- Sits under each fixing of a drone's battery tray and passes the pack's weight to the floor in a hard landing. It also keeps the clip beside it from springing off.
- Datum: the fixing hole on the tray's underside, X toward the cage strut, Z up.
- A 2.2 mm tapping screw comes down through the hole and reaches z = -5.4.
- Strut: 6.5 × 6 mm, edges rounded by 2.4 mm, centre at x = 8.4, z = -2.2, tipped 16.5° with its far side up. It also climbs by about 4° along Y, toward -Y at two of the fixings and toward +Y at the other two.
- The clip is a hook round the strut, with a mouth 5.7 mm high that faces this part, level with the strut's centre.
- Floor at z = -7.0 when the ball stands at rest. It should stand on the clips, not on this part.
- Load: 15 N down.
- 160 a year, for sports halls.

At 6.5 mm high, the foot clears the floor by 0.5 mm at rest. In a hard landing the strut gives by that much, and then the sole takes the 15 N straight from the tray. On a sole of about 6 × 6.4 mm that is under 1 MPa, so PA12 is ample. I print it from powder with the hole upright.

A nose runs from the block into the clip's mouth, with 0.2 mm to the lower jaw and, at the middle of its width, 0.4 mm to the strut, whose shape is cut out of its end. The cut runs level, so that one foot serves all four fixings, but the strut climbs by 0.5 mm across the part. With only 0.2 mm of play in the cut, the nose's top edge would overlap the strut by 0.06 mm at the higher end; 0.4 mm leaves a gap of 0.15 mm there. With the nose in place the strut can't leave the hook, so the clip no longer depends on its snap.

The 1.7 mm pilot runs right through; the screw enters it by 5.4 mm and forms its own thread. A countersink at the top keeps raised nylon from lifting the tray. The back corners are rounded.

The part in build123d (millimetres):

```python
"""Tray foot."""

import functools
import math
from build123d import *

def sin(angle):
    return math.sin(math.radians(angle))


def cos(angle):
    return math.cos(math.radians(angle))


def tan(angle):
    return math.tan(math.radians(angle))


TAPPING_CLEAR = 2.4
TAPPING_PILOT = 1.7
PRINT_PLAY = 0.2
LEAD_IN = 0.5
CAGE_D, CENTRE_Z = 270, 131
STRUT_W = 6.5
STRUT_H = 6
STRUT_EDGE = 2.4
CAGE_R = (CAGE_D - STRUT_H) / 2
MODULE_TILT = math.degrees(math.atan(2))  # between the axes of two modules
STRUT_ARC = 2 * math.degrees(math.asin(2 / math.sqrt(58 + 18 * math.sqrt(5))))
SEAM_TILT = MODULE_TILT / 2
NODE_TILT = SEAM_TILT - STRUT_ARC / 2
SIDE_TILT = math.degrees(math.atan(tan(NODE_TILT) * cos(36)))
TRAY_Z = 7
CLIP_L = 7
CLIP_MOUTH = 5.7
CLIP_REACH = 8.5
CLIP_ALONG = 10
FOOT_H, FOOT_BACK, FOOT_PLAY = 6.5, 3, 0.4  # the play is round the strut, which climbs across the nose's level cut
CLIP_BEARINGS = (36, 180)  # of the bottom struts that carry the left clips
TRAY_STRUT_R = CAGE_R * sin(SIDE_TILT)


def module_place(bearing, tilt, spin):
    return Pos(0, 0, CENTRE_Z) * Rot(0, 0, bearing) * Rot(0, tilt, 0) * Rot(0, 0, spin)


MODULES = [module_place(0, 180, 180), *(module_place(72 * k, 180 - MODULE_TILT, 0) for k in range(5)),
           *(module_place(36 + 72 * k, MODULE_TILT, 180) for k in range(5)), module_place(36, 0, 0)]


def side_place(module, side, along=0):
    """On the centre line of a pentagon's side: Y along the strut, Z out of the ball."""
    return module * Rot(0, 0, 36 + 72 * side) * Rot(0, SIDE_TILT, 0) * Rot(-math.degrees(along / CAGE_R), 0, 0) * Pos(0, 0, CAGE_R)


def clip_seats(side):
    """On the tray's underside at the screws of the left (1) or right (-1) clips: X toward the strut."""
    return [Rot(0, 0, side * bearing) * Pos(TRAY_STRUT_R - CLIP_REACH, -side * CLIP_ALONG, TRAY_Z) for bearing in CLIP_BEARINGS]


@functools.cache
def make_tray_foot():
    """The clip's lower half. Its nose shuts the hook's mouth, and in a landing its sole takes the pack's weight straight to the floor"""
    strut, width = (clip_seats(1)[0].inverse() * side_place(MODULES[0], 4, CLIP_ALONG)).position, CLIP_L - 0.6
    with BuildPart() as foot:
        with BuildSketch() as sole:
            Rectangle(2 * FOOT_BACK, width)
            fillet(sole.vertices().group_by(Axis.X)[0], FOOT_BACK - LEAD_IN)
        extrude(amount=-FOOT_H)
        with BuildSketch(Plane.XZ):
            Rectangle(strut.X - STRUT_EDGE, CLIP_MOUTH / 2 - PRINT_PLAY - strut.Z, align=(Align.MIN, Align.MAX))
            with Locations(Pos(strut.X, strut.Z) * Rot(0, 0, SIDE_TILT)):
                RectangleRounded(STRUT_W + 2 * FOOT_PLAY, STRUT_H + 2 * FOOT_PLAY, STRUT_EDGE + FOOT_PLAY, mode=Mode.SUBTRACT)
        extrude(amount=width / 2, both=True)
        CounterSinkHole(TAPPING_PILOT / 2, TAPPING_CLEAR / 2, counter_sink_angle=90)
    return foot.part


result = make_tray_foot()
```
